Something has to keep a rotary table's spindle down in its ball bearing. It goes on from below with an M5 countersunk screw into the spindle's end.

Heights are from the bearing's lower face. The spindle, 12 mm across, ends 0.5 mm above it, inside the inner ring. That ring measures 12 mm inside and 15.8 outside; it turns with the spindle, and the outer ring stands still. The housing's 24 mm bore continues 3.5 mm below the bearing and is open to chips. The base's sole is 5.5 mm below the bearing.

A side cut pulls the spindle upwards with about 220 N. The screw must be fully tight without its pull passing through the balls, and the fitters need a way to take out the table's lift. 1,000 pieces a year.

The screw's pull has to end at the spindle, not at the bearing. So the washer has a boss, 11.5 mm across and 0.7 high, that enters the inner ring and seats on the spindle's end. The face round it, 15.5 mm across, just holds the inner ring. The fitters lap the boss until the table turns freely without lift, and can do so again after wear. Lapping only shortens it, and a spindle may end some 0.2 mm higher up than its 0.5: there a boss turned to 0.5 would fall short and the screw would pull on the bearing. So it is turned 0.7 mm high and lapped down from there, to about 0.5.

Below that face the washer steps out to a 23.5 mm rim. The rim stays 0.5 mm off the bearing and about 0.25 mm off the bore, so it turns freely and shuts out most chips.

The body is 3.5 mm thick and ends level with the housing. A countersink 11.2 mm across sinks the screw's head and leaves just over 1 mm of steel at the 5.5 mm hole once the boss is lapped. All of it is plain turning, so free-cutting steel suits, blackened against rust.

The model, in build123d:

```python
"""Retaining washer, drawn upside down: z = 0 is the bearing's lower face, and z runs downwards from it."""

from math import dist
from build123d import *

KEEPER_BOSS_D, KEEPER_BOSS = 11.5, 0.5  # lapped at assembly until the table turns freely without lift, and again after wear
KEEPER_SPARE = 0.2  # the boss is turned this much higher, for the first lapping
KEEPER_D, KEEPER_T, KEEPER_HOLE, KEEPER_SINK = 15.5, 3.5, 5.5, 11.2
KEEPER_RIM_D, KEEPER_GAP = 23.5, 0.5  # its rim shuts the bearing's bore against chips


def profile(*corners):
    """A turned outline from corners (r, z) or (r, z, chamfer)."""
    points = []
    for k, (r, z, *size) in enumerate(corners):
        for other in (corners[k - 1], corners[k + 1]) if size else ():
            share = size[0] / dist((r, z), other[:2])
            points.append((r + (other[0] - r) * share, z + (other[1] - z) * share))
        if not size:
            points.append((r, z))
    return points


KEEPER = profile((0, -KEEPER_BOSS - KEEPER_SPARE), (KEEPER_BOSS_D / 2, -KEEPER_BOSS - KEEPER_SPARE), (KEEPER_BOSS_D / 2, 0),
                 (KEEPER_D / 2, 0), (KEEPER_D / 2, KEEPER_GAP),
                 (KEEPER_RIM_D / 2, KEEPER_GAP, 0.3), (KEEPER_RIM_D / 2, KEEPER_T), (0, KEEPER_T))


def turned(outline, bore=0):
    """The outline revolved about z; a bore goes through and is chamfered at both mouths."""
    low, top = outline[0][1], outline[-1][1]
    if bore:
        outline = outline[1:-1] + [(bore / 2 + 0.4, top), (bore / 2, top - 0.4), (bore / 2, low + 0.4), (bore / 2 + 0.4, low)]
    with BuildPart() as blank:
        with BuildSketch(Plane.XZ):
            Polygon(*outline, align=None)
        revolve(axis=Axis.Z)
    return blank.part


with BuildPart() as washer:
    add(turned(KEEPER))
    with Locations((0, 0, KEEPER_T)):
        CounterSinkHole(KEEPER_HOLE / 2, KEEPER_SINK / 2, counter_sink_angle=90)

result = washer.part
```
